The outer body of a refillable pH electrode holds potassium chloride solution round an inner stem and lets it seep out through a junction that can be flushed; 3,000 are made a year, for samples up to 80 °C. With z = 0 at the underside of the plastic cap, the shaft is 12 mm across, enters the cap by 10 mm and is closed there by a stopper for a 10 mm bore. A 7 mm membrane bulb on a 3.6 mm stem is fused in at z = -106; a PTFE sleeve with a 1 in 10 bore, nominally 8.4 mm wide at z = -90 and 7.5 mm at -99, covers the junction, and a 5.5×1.5 mm O-ring at -102.7 stops it when it slides down. Filling is by a small nozzle, above z = -20.

The bulb has to be fused in, so the body is glass too: soda-lime tube of 12 mm with a 1 mm wall, drawn down in the flame on a glass lathe.

Below z = -79 it narrows to the sleeve's taper, and the bore narrows with it. The wall is still about 1 mm at the port and 1.1 mm under the O-ring's groove. Between them it thickens to about 1.9 mm, so the piece is annealed, and again once the bulb is sealed in. The last 6 mm has a 3.6 mm bore that closes on the stem.

The taper is ground after the first annealing, since a flame-formed surface would not seal against the sleeve. A 1 mm port at z = -94.5 opens halfway down the taper, so the sleeve covers it with 4 mm to spare at each end. The groove's root is 5.8 mm, which stretches the ring slightly and keeps it in place. A 3.5 mm fill hole lies at z = -13, close under the cap and well above the sample.

The part in CadQuery (millimetres):

```python
"""Electrode body."""

import cadquery as cq

SHAFT_D = 12
SHAFT_TOP = 10
SHAFT_END = -106
TAPER = [(4.35, -87), (3.75, -99)]  # 1 in 10
KEEPER_ROOT = 2.9
KEEPER_Z = -102.7
GLASS_OUTER = [(6, SHAFT_TOP), (6, -79), *TAPER, (3.6, KEEPER_Z + 1.2), (KEEPER_ROOT, KEEPER_Z + 0.9), (KEEPER_ROOT, KEEPER_Z - 0.9),
               (3.5, KEEPER_Z - 1.1), (3.5, SHAFT_END)]
GLASS_INNER = [(5, SHAFT_TOP), (5, -79), (3.4, -87), (2.8, -98), (1.8, -100), (1.8, SHAFT_END)]
FILL_Z, FILL_D, PORT_Z, PORT_D = -13, 3.5, -94.5, 1


def turned(points):
    """A solid of revolution about z through corners (r, z)."""
    return cq.Workplane("XZ").polyline(points).close().revolve(360, (0, 0, 0), (0, 1, 0))


body = turned(GLASS_OUTER + GLASS_INNER[::-1])
for z, d in ((FILL_Z, FILL_D), (PORT_Z, PORT_D)):
    body = body.cut(cq.Workplane("YZ", origin=(0, 0, z)).circle(d / 2).extrude(SHAFT_D))

result = body
```
